Please design the lid that closes a servo's gear room and carries the servo on its chassis. Datum: middle of the rim, z up.

Below, 0.1 mm off the rim, lies a case, 40.6 × 20.4 mm, R2.2, whose 0.6 mm sealing ring bears on the rim. A gear deck, 38.2 × 18 mm, enters to z 2, where you clamp it. At x −9.9: a wheel 17.1 mm across up to z 6.2, a bearing 10 × 2.5 mm from z 9.75, and above it a 5.98 mm shaft with a 1 mm sealing ring. Bushes, 5.6 × 1.6 mm, seat at z 9.55, x 0.85 (over a 14.1 mm wheel) and 9.7.

A 2 mm stop pin, 5.8 mm from the output axis and reaching z 9.3, must halt 100° either side of −x, at 541 N. The bearing takes 340 N.

M1.6 cap screws, each on a 3.9 × 0.3 mm bonded seal, enter from above at (−2.9, ±7.9), 2 mm screws from below at (±17.4, ±7.3). Chassis holes: 4.5 mm on 48.2 × 10 mm, slotted outward, at z 0. A label, 11.5 × 16.2 mm, goes on top.

Gear axes within 0.04 mm; IP67; 20,000 yearly.

Ears, bosses, stops and screw recesses in one piece, 20,000 times a year, call for moulding. Glass-filled nylon, PA6-GF30, gives the stiffness at 1.2 mm walls. Moulding alone won't hold gear axes to 0.04 mm, so rim, deck register, clamping feet, bearing seat and bush seats carry stock and are milled in one set-up.

The bearing sits in a 12.6 mm boss. At 340 N its seat sees 340 / (10 × 2.5) = 14 MPa. A spine ties this boss to those of the bushes. Above the bearing, a 7.6 mm gland squeezes the ring by 19%.

The stops are solid blocks that lean on the side wall and the screw boss, cupped at 2.2 mm to fit the pin. They start at z 6.45, clear of the wheel, so the pin bears on 2.85 mm of its length. The bearing's way in cuts off the cup's inner edge, which leaves 1.75 mm of the pin's width: 541 / (1.75 × 2.85) = 108 MPa. That is high for nylon, about the tensile strength of moist PA6-GF30, and acceptable only for rare hits.

The ears are 2.5 mm thick, each with a central rib.

CAD program (CadQuery, mm):

```python
"""Gear cover. Origin: the middle of the rim, which is level with the underside of the ears. Rim, register, feet and seats are milled in one set-up."""

import math
import cadquery as cq

LENGTH, WIDTH, CORNER = 40.6, 20.4, 2.2
BOTTOM_H, CASE_H, COVER_H = 3, 25, 12
WALL = 1.2
DRAFT, BORE_DRAFT = 1, 0.5  # degrees
LEAD_IN, INSIDE_R = 0.3, 0.4
ROOM_L, ROOM_W, ROOM_R = LENGTH - 2 * WALL, WIDTH - 2 * WALL, 1.6  # the register, which takes the gear deck
POCKET_PLAY = 0.1
RIM_GAP = 0.1  # the gear cover stands off the case's rim, so that its six screws clamp the deck
STOCK, MOUTH_STOCK = 0.2, 0.1  # moulded on where deck and gear cover are milled
EARS_L, EAR_T, EAR_ROOT_W, EAR_TIP_W, EAR_R, EAR_BLEND = 54, 2.5, 18.6, 18, 2, 2
MOUNT_L, MOUNT_W, MOUNT_D, MOUNT_SLOT = 48.2, 10, 4.5, 2.4
RIB_T, RIB_L, RIB_H, RIB_FLAT = 1, 5.5, 1.8, 1.6
OUTPUT_X = -9.9
BOSS_D, BOSS_H, BOSS_R = 13.2, 2, 0.7
TRAVEL = 100
SIDE_X, SIDE_Y = -2.9, 7.9
SIDE_SCREWS = [(SIDE_X, SIDE_Y), (SIDE_X, -SIDE_Y)]
RECESS_D = 4.1
TOP_RECESS = 1.9
RECESS_WALL = 0.9
RECESS_EDGE_R = 0.3
SMALL_CLEAR = 1.8
SIDE_LUG_D = 4.6
CORNER_X, CORNER_Y = 17.4, 7.3
CORNER_SCREWS = [(i * CORNER_X, j * CORNER_Y) for i in (-1, 1) for j in (-1, 1)]
LONG_PILOT = 1.75
CORNER_BOSS_D = 4
GLAND_D = 7.6
GLAND_H = 1.15


class Gear:
    def __init__(self, module, teeth, shift, backlash, addendum):
        self.module, self.teeth, self.shift, self.backlash, self.addendum = module, teeth, shift, backlash, addendum

    @property
    def pitch_r(self):
        return self.module * self.teeth / 2

    @property
    def tip_r(self):
        return self.pitch_r + self.module * (self.addendum + self.shift)


def gear_pair(module, pinion_teeth, wheel_teeth, backlash):
    """A pinion with shortened tips and its wheel, shifted equally both ways; each is thinned by half the mesh's backlash."""
    return Gear(module, pinion_teeth, SHIFT, backlash / 2, PINION_ADDENDUM), Gear(module, wheel_teeth, -SHIFT, backlash / 2, 1)


SHIFT = 0.45
PINION_ADDENDUM = 0.85
FINE, COARSE = 0.3, 0.5  # modules
FIRST_PINION, SECOND_WHEEL = gear_pair(FINE, 11, 48, 0.04)
SECOND_PINION, THIRD_WHEEL = gear_pair(FINE, 13, 46, 0.034)
THIRD_PINION, OUTPUT_WHEEL = gear_pair(COARSE, 10, 33, 0.02)
CENTRE_X = OUTPUT_X + OUTPUT_WHEEL.pitch_r + THIRD_PINION.pitch_r
OUTER_X = CENTRE_X + SECOND_WHEEL.pitch_r + FIRST_PINION.pitch_r
FIRST_WHEEL_T = 1
SECOND_WHEEL_T = 1.4
THIRD_WHEEL_T = 2.8
OUTPUT_WHEEL_T = 5
GEAR_CLEAR = 0.25
END_PLAY = 0.1
FIRST_PINION_L = FIRST_WHEEL_T + SECOND_WHEEL_T + 2 * GEAR_CLEAR
THIRD_PINION_L = OUTPUT_WHEEL_T + GEAR_CLEAR + THIRD_WHEEL_T
BUSH_FLANGE_T = 0.2
BUSH_SEAT_D = 5.56
BUSH_SEAT_L = 1.65


class Bearing:
    def __init__(self, d, width, inner_d, outer_bore):
        self.d, self.width, self.inner_d, self.outer_bore = d, width, inner_d, outer_bore


UPPER_BEARING = Bearing(10, 2.5, 7, 9)
UPPER_SEAT_D = 9.98
COLLAR_H = 3.45
STOP_PIN_R = 5.8
STOP_PIN_SEAT_D = 2.05
TOP_EDGE_R = 0.8
BEARING_BOSS_D, BUSH_BOSS_D, SPINE_W, SHAFT_HOLE_D, STOP_CUP_D = 12.6, 7.6, 2, 6.2, 2.2
LABEL_L, LABEL_W, LABEL_R, LABEL_T, LABEL_X, LABEL_MARGIN = 11.5, 16.2, 1, 0.1, 9.5, 0.15
DECK_POCKET = 3.5
DECK_T = 1.7
DECK_H = 5.6
Z_CASE = BOTTOM_H
Z_COVER = Z_CASE + CASE_H + RIM_GAP
Z_DECK = Z_CASE + CASE_H - DECK_POCKET
Z_FLOOR = Z_DECK + DECK_T
Z_FEET = Z_DECK + DECK_H
Z_FIRST = Z_FLOOR + BUSH_FLANGE_T
Z_THIRD = Z_FIRST + FIRST_PINION_L
Z_SHOULDER = Z_THIRD + OUTPUT_WHEEL_T + COLLAR_H
Z_BEARING = Z_SHOULDER + END_PLAY
Z_SEAT = Z_BEARING + UPPER_BEARING.width
Z_BUSHES = Z_THIRD + THIRD_PINION_L + END_PLAY + BUSH_FLANGE_T


def prism(sketch, z, height, taper=0):
    """The sketch, placed at height z and extruded."""
    return cq.Workplane("XY", origin=(0, 0, z)).placeSketch(sketch).extrude(height, taper=taper)


def polar(r, degrees):
    return r * math.cos(math.radians(degrees)), r * math.sin(math.radians(degrees))


def discs(places, d):
    return cq.Sketch().push(places).circle(d / 2).reset()


def rounded_rect(length, width, r):
    return cq.Sketch().rect(length, width).vertices().fillet(r).reset()


def room(grow=0):
    """The outline of the register, grown all round."""
    return rounded_rect(ROOM_L + 2 * grow, ROOM_W + 2 * grow, ROOM_R + grow)


def side_notches(d):
    """A U round each side screw, open toward its long side."""
    return cq.Sketch().push([(x, y + math.copysign(d, y)) for x, y in SIDE_SCREWS]).slot(2 * d, d, angle=90).reset()


def screw_bosses(corner_d, side_d, grow):
    """A boss at each case screw, run out into the walls and trimmed to the register."""
    return (
        cq.Sketch()
        .push([(x + math.copysign(corner_d / 2, x), y + math.copysign(corner_d / 2, y)) for x, y in CORNER_SCREWS])
        .face(rounded_rect(2 * corner_d, 2 * corner_d, corner_d / 2))
        .reset()
        .face(side_notches(side_d))
        .face(room(grow), mode="i")
        .clean()
    )


def clamping_lugs(z, height, grow):
    """Where the gear cover bears on the deck: a lug at each case screw, trimmed to clear the wheels."""
    lugs = prism(screw_bosses(CORNER_BOSS_D, SIDE_LUG_D, grow), z, height, -BORE_DRAFT)
    for x, gear in ((OUTPUT_X, OUTPUT_WHEEL), (CENTRE_X, THIRD_WHEEL)):
        lugs = lugs.cut(prism(discs([(x, 0)], 2 * (gear.tip_r + GEAR_CLEAR)), z, height, BORE_DRAFT))
    return lugs


def stop_blocks(z, height):
    """At each end of the travel the stop pin runs into the cup of a solid block, which leans on the wall and on the side screw's boss."""
    end = 180 - TRAVEL
    cup = cq.Location((OUTPUT_X, 0, 0), (0, 0, 1), end) * cq.Location((STOP_PIN_R, (STOP_CUP_D - STOP_PIN_SEAT_D) / 2, 0))
    block = (
        cq.Sketch()
        .push([(OUTPUT_X, 0)])
        .polygon([(0, 0), (WIDTH, WIDTH * SIDE_Y / (SIDE_X - OUTPUT_X)), polar(WIDTH, end), (0, 0)])
        .reset()
        .face(room(), mode="i")
        .clean()
    )
    return (
        prism(block, z, height, -BORE_DRAFT)
        .cut(prism(discs([(OUTPUT_X, 0)], UPPER_BEARING.d + 2 * POCKET_PLAY), z, height, BORE_DRAFT))
        .cut(prism(discs([cup], STOP_CUP_D), z, height, BORE_DRAFT))
        .mirror("XZ", union=True)
    )


def gear_cover_moulding():
    """The gear cover as it leaves the mould, with stock on its rim, mouth, feet and seats."""
    ceiling, recess_floor, top = COVER_H - WALL, COVER_H - TOP_RECESS, COVER_H + BOSS_H
    feet, bosses, mouth, seat = Z_FEET - Z_COVER - STOCK, Z_BUSHES - Z_COVER - STOCK, Z_BEARING - Z_COVER, Z_SEAT - Z_COVER
    pins = [(CENTRE_X, 0), (OUTER_X, 0)]
    cover = prism(rounded_rect(LENGTH, WIDTH, CORNER), -STOCK, COVER_H + STOCK, DRAFT).faces(">Z").edges().fillet(TOP_EDGE_R)

    # recesses of the top screws, with rounded edges, and of the label
    cover = (
        cover.cut(prism(side_notches(RECESS_D), recess_floor, TOP_RECESS + 1, -DRAFT))
        .edges()
        .filter(lambda e: e.Center().z > recess_floor + 0.1 and abs(e.Center().x - SIDE_X) < RECESS_D)
        .fillet(RECESS_EDGE_R)
    )
    label = rounded_rect(LABEL_L + 2 * LABEL_MARGIN, LABEL_W + 2 * LABEL_MARGIN, LABEL_R + LABEL_MARGIN)
    cover = cover.cut(prism(label, COVER_H, -LABEL_T).translate((LABEL_X, 0, 0)))

    # boss round the output
    cover = (
        cover.union(prism(discs([(OUTPUT_X, 0)], BOSS_D), COVER_H, BOSS_H, DRAFT))
        .edges(cq.selectors.BoxSelector((OUTPUT_X - 1, -1, COVER_H - 1), (OUTPUT_X + 1, 1, top + 1)))
        .fillet(BOSS_R)
    )

    # ears, blended into the corners, each with a rib and two slotted holes
    root, tip = LENGTH / 2 - CORNER, EARS_L / 2
    half = [(tip, EAR_TIP_W / 2), (root, EAR_ROOT_W / 2), (-root, EAR_ROOT_W / 2), (-tip, EAR_TIP_W / 2)]
    sharp_corners = cq.selectors.BoxSelector((root + 0.1, -WIDTH, -1), (LENGTH / 2, WIDTH, 1)) + cq.selectors.BoxSelector(
        (-LENGTH / 2, -WIDTH, -1), (-root - 0.1, WIDTH, 1)
    )
    outline = (
        cq.Sketch()
        .polygon([*half, *[(-x, -y) for x, y in half], half[0]])
        .vertices("<X or >X")
        .fillet(EAR_R)
        .reset()
        .face(rounded_rect(LENGTH, WIDTH, CORNER))
        .clean()
        .vertices(sharp_corners)
        .fillet(EAR_BLEND)
        .reset()
    )
    cover = cover.union(prism(outline, -STOCK, EAR_T + STOCK, DRAFT).faces(">Z").edges().fillet(LEAD_IN))
    half = [(LENGTH / 2 + RIB_L, EAR_T), (LENGTH / 2 + RIB_FLAT, EAR_T + RIB_H)]
    cover = cover.union(
        cq.Workplane("XZ").polyline([*half, *[(-x, z) for x, z in half[::-1]]]).close().extrude(RIB_T / 2, both=True)
    )
    underside = cq.Workplane("XY", origin=(0, 0, -STOCK))
    cover = cover.cut(underside.rarray(MOUNT_L, MOUNT_W, 2, 2).circle(MOUNT_D / 2).extrude(EAR_T + STOCK))
    underside = cq.Workplane("XY", origin=(0, 0, -STOCK))
    cover = cover.cut(underside.rarray(EARS_L, MOUNT_W, 2, 2).rect(EARS_L - MOUNT_L, MOUNT_SLOT).extrude(EAR_T + STOCK))

    # gear room
    above = ceiling + WALL / 4
    blocks = Z_THIRD + OUTPUT_WHEEL_T + GEAR_CLEAR - Z_COVER
    wheel_room = discs([(CENTRE_X, 0)], 2 * (THIRD_WHEEL.tip_r + GEAR_CLEAR + STOCK / 4))
    hollow = (
        prism(room(-MOUTH_STOCK), -STOCK, ceiling + STOCK, DRAFT)
        .faces(">Z")
        .edges()
        .fillet(INSIDE_R)
        .cut(clamping_lugs(feet, above - feet, WALL / 4))
        .cut(prism(side_notches(RECESS_D + 2 * RECESS_WALL), recess_floor - RECESS_WALL, TOP_RECESS, -DRAFT))
        .cut(stop_blocks(blocks, above - blocks))
        .union(prism(wheel_room, -STOCK, Z_BUSHES - Z_COVER + STOCK, BORE_DRAFT))
    )
    # bosses of the bearing and the bushes, tied by a spine
    spine = cq.Sketch().push([((OUTPUT_X + OUTER_X) / 2, 0)]).rect(OUTER_X - OUTPUT_X, SPINE_W).reset()
    hollow = (
        hollow.cut(prism(discs([(OUTPUT_X, 0)], BEARING_BOSS_D), mouth, above - mouth, -DRAFT))
        .cut(prism(discs(pins, BUSH_BOSS_D), bosses, above - bosses, -DRAFT))
        .cut(prism(spine, mouth, above - mouth, -DRAFT))
    )
    cover = cover.cut(hollow)

    # cored seats, seal gland and shaft hole
    cored, gland = UPPER_SEAT_D / 2 - STOCK, seat + GLAND_H
    bore = (
        cq.Workplane("XZ", origin=(OUTPUT_X, 0, 0))
        .polyline([
            (0, mouth), (UPPER_SEAT_D / 2 + LEAD_IN / 3, mouth), (cored, mouth + 3 * LEAD_IN), (cored, seat - STOCK),
            (GLAND_D / 2 + LEAD_IN, seat - STOCK), (GLAND_D / 2, seat + LEAD_IN), (GLAND_D / 2, gland),
            (SHAFT_HOLE_D / 2, gland), (SHAFT_HOLE_D / 2, top), (0, top),
        ])
        .close()
        .revolve(360, (0, 0, 0), (0, 1, 0))
    )
    cover = cover.cut(bore).cut(prism(discs(pins, BUSH_SEAT_D - 2 * STOCK), bosses, BUSH_SEAT_L))

    # screw holes
    return cover.cut(prism(discs(SIDE_SCREWS, SMALL_CLEAR), recess_floor, feet - recess_floor, -BORE_DRAFT / 2)).cut(
        prism(discs(CORNER_SCREWS, LONG_PILOT), feet, ceiling - feet, BORE_DRAFT)
    )


bosses, pins = Z_BUSHES - Z_COVER, [(CENTRE_X, 0), (OUTER_X, 0)]
cover = (
    gear_cover_moulding()
    .cut(cq.Workplane("XY").box(2 * EARS_L, 2 * WIDTH, 2 * STOCK).translate((0, 0, -STOCK)))
    .cut(prism(room(), 0, Z_FEET - Z_COVER))
    .cut(prism(discs([(OUTPUT_X, 0)], UPPER_SEAT_D), Z_BEARING - Z_COVER, UPPER_BEARING.width))
    .cut(prism(discs(pins, BUSH_BOSS_D + 2 * STOCK), bosses, -2 * STOCK))
    .cut(prism(discs(pins, BUSH_SEAT_D), bosses, BUSH_SEAT_L))
)

result = cover
```
